- Tyre for the driven outer wheels of a 15 kg sewer crawler. Rolling diameter is 150 mm.
- Datum: the rim seat's inner edge, z outward along the axle.
- Rim seat: radius 62 mm at z 0, curving in with a 50 mm radius to radius 47 mm at z 40.5. The rim's outer edge is at z 42.
- A smaller wheel turns just inboard, so nothing may reach below z 0. Its nut stands out to z 6.2 and comes within 76.5 mm of this tyre's axis, so the tread must stay inside that radius.
- Runs on the concave wall of 400 to 700 mm pipes, and on flat floors.
- Loads: 37 N of weight, 8 N m of drive torque, and 500 N when a stuck crawler is hauled out.
- Wet concrete, clay and plastic pipe, with sand and some grease.
- 1,200 a year.

A tyre with a square shoulder would ride on its edge in a round pipe. Here the crown is level for only the first few millimetres and then falls away with a 42 mm radius. In a 400 mm pipe it touches about 22 mm from the inner edge, on the curve.

Natural rubber grips wet concrete well. Fats swell it, so the tyre counts as a wear part. At 75 mm radius the new tread clears the smaller wheel's nut by only 1.5 mm: check this gap and change the tyre before swelling closes it. Twelve blocks 21 mm wide alternate with twelve 9 mm wide. They stand 5 mm high at the crown, with gaps of about 4.6 mm for grit. Under the gaps 8 mm of rubber remain there. Dimpled knobs sit on the shoulder.

Every block narrows toward the wheel's face, so a two-part compression mould opens along the axle. The inside follows the rim's curve for bonding, and 8 N m spread over that area is a very small shear.

The part in CadQuery (millimetres):

```python
"""Large tyre. z runs outward from the crawler's centre plane: the brief's z 0 lies at z 61 here."""

from math import sqrt
import cadquery as cq

TYRE_R = 75
TYRE_BACK = 61
TYRE_CROWN = 66
RIM_FACE = 103
RIM_INNER_R, RIM_OUTER_R = 62, 47
LUGS = 12


def rounded(points, corner, r):
    """A polygon with the one corner rounded."""
    return (
        cq.Sketch()
        .polygon([*points, points[0]])
        .vertices(cq.selectors.NearestToPointSelector((*corner, 0)))
        .fillet(r)
    )


def turned(points, corner, r):
    """Revolves a profile of (radius, z) points about z."""
    return cq.Workplane("XZ").placeSketch(rounded(points, corner, r)).revolve(360, (0, 0, 0), (0, 1, 0))


def lug(root, width, back, shoulder, tip):
    """A tread block that narrows toward the wheel's face, so that it leaves a two-part mould."""
    points = [(-width / 2, back), (width / 2, back), (width / 2, shoulder), (0, tip), (-width / 2, shoulder)]
    return (
        cq.Workplane("YZ", origin=(root, 0, 0))
        .placeSketch(rounded(points, (0, tip), width / 8))
        .extrude(TYRE_R + 1 - root)
    )


def large_tread():
    """The large tyre's outside: a rounded crown with long and short blocks, and dimpled knobs on the shoulder."""
    long_block = lug(45, 21, TYRE_BACK, 72, 101)

    # The knob's outline wraps circles of radius 4 at x 55 and radius 8 at x 61
    c = (4 - 8) / (61 - 55)
    s = sqrt(1 - c**2)
    knob = (
        cq.Workplane("XY", origin=(0, 0, 75))
        .moveTo(55 + 4 * c, 4 * s)
        .threePointArc((51, 0), (55 + 4 * c, -4 * s))
        .lineTo(61 + 8 * c, -8 * s)
        .threePointArc((69, 0), (61 + 8 * c, 8 * s))
        .close()
        .extrude(RIM_FACE - 75)
    )
    dimple = cq.Workplane("XY", origin=(60.5, 0, 75)).circle(3.5).extrude(RIM_FACE - 75)
    short_block = lug(45, 9, TYRE_BACK, TYRE_CROWN + 1, 80).union(knob).cut(dimple)

    tread = cq.Workplane("XY")
    for k in range(LUGS):
        angle = k * 360 / LUGS
        tread = tread.union(long_block.rotate((0, 0, 0), (0, 0, 1), angle))
        tread = tread.union(short_block.rotate((0, 0, 0), (0, 0, 1), angle + 180 / LUGS))

    envelope = turned(
        [
            (0, TYRE_BACK),
            (TYRE_R - 2, TYRE_BACK),
            (TYRE_R, TYRE_BACK + 2),
            (TYRE_R, 83),
            (55, RIM_FACE - 0.5),
            (0, RIM_FACE - 0.5),
        ],
        (TYRE_R, 83),
        42,
    )
    crown = turned(
        [
            (0, TYRE_BACK),
            (TYRE_R - 5, TYRE_BACK),
            (TYRE_R - 5, 80),
            (RIM_OUTER_R + 2, RIM_FACE - 1.5),
            (0, RIM_FACE - 1.5),
        ],
        (TYRE_R - 5, 80),
        36,
    )
    return tread.intersect(envelope).union(crown)


def large_tyre_room():
    return turned(
        [
            (0, TYRE_BACK),
            (RIM_INNER_R, TYRE_BACK),
            (RIM_INNER_R, 80),
            (RIM_OUTER_R, RIM_FACE - 1.5),
            (0, RIM_FACE - 1.5),
        ],
        (RIM_INNER_R, 80),
        50,
    )


result = large_tread().cut(large_tyre_room())
```
